This is the rear wall of an engraver's control box. It carries the circuit board, bolts the 0.65 kg box to the frame, and takes heat from the board.

Datum: the plate's middle, on its rear face. An aluminium rail 20 mm high bears on that face, centred at y = 4. Two M5 bolts come through the rail at x = ±60, and nobody can hold a nut inside. The housing's grooves are 74 mm apart at their floors, 2.35 mm wide and 192 mm long. Its flange has M2.5 threads at y = -32.4, x = -60, 0 and 60.

The board's M3 holes are at x = -75 and 39, y = ±27.5. Its back stands 6 mm from the datum. A soft pad, 20 x 30 x 5 mm and 3 W/mK, must carry 5 W from it at (21, -11.5). The cable leaves at (83, -18) through a grommet for a 20 mm hole. Our presses stop at 60 tonnes. Plan on 5,000 a year.

The nuts for the rail's bolts must be captive, because the box is closed when it is bolted on. I use 2 mm DC01 steel, which is soft enough for self-clinching parts and slides in the 2.35 mm grooves.

The plate is 191.4 x 73.6 mm with 1 mm corners, so it has 0.2 mm of play at top and bottom and 0.3 mm at each end. Holes of 6.4 mm take two clinched M5 nuts, and 4.2 mm holes take four clinched standoffs. Three 2.9 mm holes serve the flange, and a 20 mm hole the grommet.

With the board's back 6 mm from the datum, 4 mm remains over the plate. That squeezes the pad by 1 mm. The pad then adds 5 x 0.004 / (3 x 0.0006) = 11 K.

Every hole is round and the plate is flat, so it is pierced and blanked. About 710 mm of cut edge x 2 mm x 300 N/mm² is 43 tonnes, within our press. Grey powder paint stops rust.

CAD program (build123d, mm):

```python
"""Box back."""

from build123d import *

RAIL_Z = 52
THIN = 2
BOX_L = 192
BOX_Z = 48
BACK_T, BACK_L, BACK_H, BOX_BOLTS = THIN, BOX_L - 0.6, 73.6, (-60, 60)
BACK_SCREWS = [(x, -32.4) for x in (-60, 0, 60)]
GROMMET_AT = (83, -18)
GROMMET_HOLE = 20
MAIN_BOARD_AT = -17
MAIN_HOLES = [(x, y) for x in (-58, 56) for y in (27.5, -27.5)]
DOWN = (Align.CENTER, Align.CENTER, Align.MAX)
CLEAR = {2: 2.4, 2.5: 2.9, 3: 3.4, 5: 5.5}


def oblong(w, h, r, x=0, y=0):
    return [(x + a * w / 2, y + b * h / 2, r) for a, b in ((1, -1), (1, 1), (-1, 1), (-1, -1))]


def outline(points):
    """The face inside x, y, corner radius points."""
    with BuildSketch() as face:
        with BuildLine():
            FilletPolyline([p[:2] for p in points], radius=[p[2] for p in points], close=True)
        make_face()
    return face.sketch


def bore(d, depth):
    Cylinder(d / 2, depth, align=DOWN, mode=Mode.SUBTRACT)


def punched(holes, thickness):
    """Round through holes from x, y, d."""
    for x, y, d in holes:
        with Locations((x, y, thickness)):
            bore(d, thickness)


CLINCH_SHANK, STANDOFF_D = 6.4, 4.2
BACK_HOLES = [*[(x, RAIL_Z - BOX_Z, CLINCH_SHANK) for x in BOX_BOLTS], *[(MAIN_BOARD_AT + x, y, STANDOFF_D) for x, y in MAIN_HOLES], (*GROMMET_AT, GROMMET_HOLE),
              *[(x, y, CLEAR[2.5]) for x, y in BACK_SCREWS]]
BACK_PLATE = oblong(BACK_L, BACK_H, 1)

with BuildPart() as back:
    extrude(outline(BACK_PLATE), BACK_T)
    punched(BACK_HOLES, BACK_T)

result = back.part
```
